Design the support for the plugs and brake electronics behind a robot arm's base. Distances run backward from the arm's axis and up from the floor.

- The base offers a seat 45 mm up, starting at 146 mm, with M6 threads at 182 mm, 40 mm to each side. The seat ends at 200 mm and the 25 mm floor plate under it at 235 mm; behind that is open floor. At 250 mm the part passes a window in the base's skirt, 184 mm wide and open from 42 to 190 mm up.
- A plastic box covers everything. Its inner roof is 252 mm up, and a rubber pad, 40 mm long, 140 mm wide and 3 mm thick, goes between it and the part. Its back starts at 432 mm, 40 mm up, and leans 12° toward the arm. It is about 230 mm wide inside near the top.
- Plugs need 90 mm in front of their panel.
- Carry one connector with a 112 × 35 mm cut-out and M4 screws at 130 × 32 mm; up to three M32 sockets; a board with M3 holes at 66 × 106 mm; a battery with M4 holes 82 mm apart; a 12 mm hole for the leads of the battery and of a key switch and a button in the box's back; a harness clamp; an earth screw; and the box's two M5 spacers.
- Someone may step on the roof: 1 kN.
- 120 a year, indoors.

One sheet bent into a Z does all three jobs: a foot for the board, a panel for the plugs and a shelf under the roof. It is laser-cut from 5 mm S235, bent, tapped and zinc-plated.

The panel leans 12° like the box, so the plug space stays 90 mm over its height. It widens to 212 mm where the sockets are; foot and shelf stay at 170 mm.

The shelf turns back over the plugs. A step landing 32 mm along it bends the upper corner by 32 N m. Over a section modulus of 170 × 5² / 6 = 708 mm³ that is 45 MPa. The lean brings the load almost back above the lower bend, so little bending is left there.

Two M8 holes near that bend take levelling feet, because the base seat alone would leave the foot hanging. At 5 mm the sheet also holds the M3 to M6 threads directly, without loose nuts behind the panel.

The part in CadQuery (millimetres):

```python
"""Connector bracket.

x = 0 is the foot's front edge, 164 mm behind the arm's axis, and x runs backward; z = 0 is the foot's underside, 45 mm above the floor.
BOX_BACK, BRACKET_END, BRACKET_CORNER and the x of BRACKET_SCREWS count forward from the arm's axis, and so are negative.
"""

import math
import cadquery as cq

WALL = 3  # covers
CLEAR = {3: 3.4, 4: 4.5, 5: 5.5, 6: 6.6, 8: 9, 10: 11, 12: 13.5, 16: 17.5}  # ISO 273 clearance holes


def polar(centre, radius, angle):
    return centre[0] + radius * math.cos(math.radians(angle)), centre[1] + radius * math.sin(math.radians(angle))


def around(centre, spots):
    return [(centre[0] + x, centre[1] + y) for x, y in spots]


def pad(long, wide, radius):
    return cq.Sketch().rect(long, wide).vertices().fillet(radius)


SOCKET_THREAD = 32
DRIVE_CUTOUT = (112, 35)
DRIVE_SCREWS = [(x, y) for x in (-65, 65) for y in (-16, 16)]
FOOT_TOP = 45
BRACKET_SCREWS = ((-182, -40), (-182, 40))


def bent_strip(foot, leg, shelf, angle, thick, wide):
    """Sheet that lies on z = 0 from x = 0 to foot, rises along leg at angle, and ends in a level shelf; each bend has an inside radius of its thickness."""
    under = [(foot, 0), polar((foot, 0), leg, angle)]
    over = [polar(corner, thick / math.cos(math.radians(angle / 2)), 90 + angle / 2) for corner in under]
    tip = under[1][0] + shelf, under[1][1]

    def edge(corner):
        return cq.selectors.NearestToPointSelector((corner[0], 0, corner[1]))

    return (
        cq.Workplane("XZ")
        .polyline([(0, 0), *under, tip, (tip[0], tip[1] + thick), over[1], over[0], (0, thick)])
        .close()
        .extrude(wide / 2, both=True)
        .edges(edge(under[0]) + edge(over[1]))
        .fillet(2 * thick)
        .edges(edge(over[0]) + edge(under[1]))
        .fillet(thick)
    )


BOX_BACK = -432
BOX_FOOT = 40
BOX_TOP = 255
BOX_LEAN = 12
BOX_PLATE_GAP = 90  # room for the plugs; their cables go down through the open foot of the box into a floor duct
BRACKET_THICK, BRACKET_WIDE, BRACKET_END, SHELF, SHELF_PAD = 5, 170, -164, 58, (40, 140, 3)
BRACKET_CORNER = BOX_BACK + (WALL + BOX_PLATE_GAP) / math.cos(math.radians(BOX_LEAN)) + (FOOT_TOP - BOX_FOOT) * math.tan(math.radians(BOX_LEAN))
BRACKET_FOOT = BRACKET_END - BRACKET_CORNER
BRACKET_LEG = (BOX_TOP - WALL - SHELF_PAD[2] - BRACKET_THICK - FOOT_TOP) / math.cos(math.radians(BOX_LEAN))
# the leg's outer face: its x runs up the leg from the corner, its y across
BRACKET_PANEL = cq.Plane(
    origin=(BRACKET_FOOT, 0, 0),
    xDir=(-math.sin(math.radians(BOX_LEAN)), 0, math.cos(math.radians(BOX_LEAN))),
    normal=(math.cos(math.radians(BOX_LEAN)), 0, math.sin(math.radians(BOX_LEAN))),
)
PANEL_WINGS = (26, 184, 106)  # the panel is wider than foot and shelf: from, to, and half its width
DRIVE_SPOT, SOCKET_SPOTS = (105, 0), {"Tool socket": (117, 78), "Anode socket": (62, -66), "Cathode socket": (62, 66)}
BOX_SCREWS = ((152, -50), (152, 50))
BATTERY_SPOT = (134, -86)
BATTERY_EARS = ((-41, 0), (41, 0))
LEAD_SPOT, LEAD_HOLE = (116, -52), 12  # for the leads of battery, key switch and button
BOARD_HOLES = [(x, y) for x in (-33, 33) for y in (-53, 53)]
BOARD_SEAT, BRACKET_EARTH = (118, 0), (88, -72)
BASE_CABLE_CLAMP, BRACKET_FEET = (9, 0), ((146, -73), (146, 73))


def panel_threads():
    return around(DRIVE_SPOT, DRIVE_SCREWS) + around(BATTERY_SPOT, BATTERY_EARS)


panel = cq.Workplane(BRACKET_PANEL)
foot = cq.Workplane("XY", origin=(0, 0, BRACKET_THICK))

low, high, half = PANEL_WINGS
wings = panel.center((low + high) / 2, 0).placeSketch(pad(high - low, 2 * half, 8)).extrude(-BRACKET_THICK)
drive = panel.center(*DRIVE_SPOT).placeSketch(pad(*DRIVE_CUTOUT, 3)).extrude(-BRACKET_THICK)

bracket = (
    bent_strip(BRACKET_FOOT, BRACKET_LEG, SHELF, 90 + BOX_LEAN, BRACKET_THICK, BRACKET_WIDE)
    .union(wings)
    .cut(drive)
)

bracket = (
    bracket.copyWorkplane(panel)
    .pushPoints(panel_threads())
    .hole(4, BRACKET_THICK)
    .pushPoints(list(SOCKET_SPOTS.values()))
    .hole(SOCKET_THREAD + 0.4, BRACKET_THICK)
    .pushPoints([LEAD_SPOT])
    .hole(LEAD_HOLE, BRACKET_THICK)
    .pushPoints(BOX_SCREWS)
    .hole(5, BRACKET_THICK)
)

bracket = (
    bracket.copyWorkplane(foot)
    .pushPoints([BRACKET_EARTH])
    .hole(5, BRACKET_THICK)
    .pushPoints([BASE_CABLE_CLAMP])
    .hole(6, BRACKET_THICK)
    .pushPoints(BRACKET_FEET)
    .hole(8, BRACKET_THICK)
    .pushPoints(around(BOARD_SEAT, BOARD_HOLES))
    .hole(3, BRACKET_THICK)
    .pushPoints([(BRACKET_END - x, y) for x, y in BRACKET_SCREWS])
    .hole(CLEAR[6], BRACKET_THICK)
)

result = bracket
```
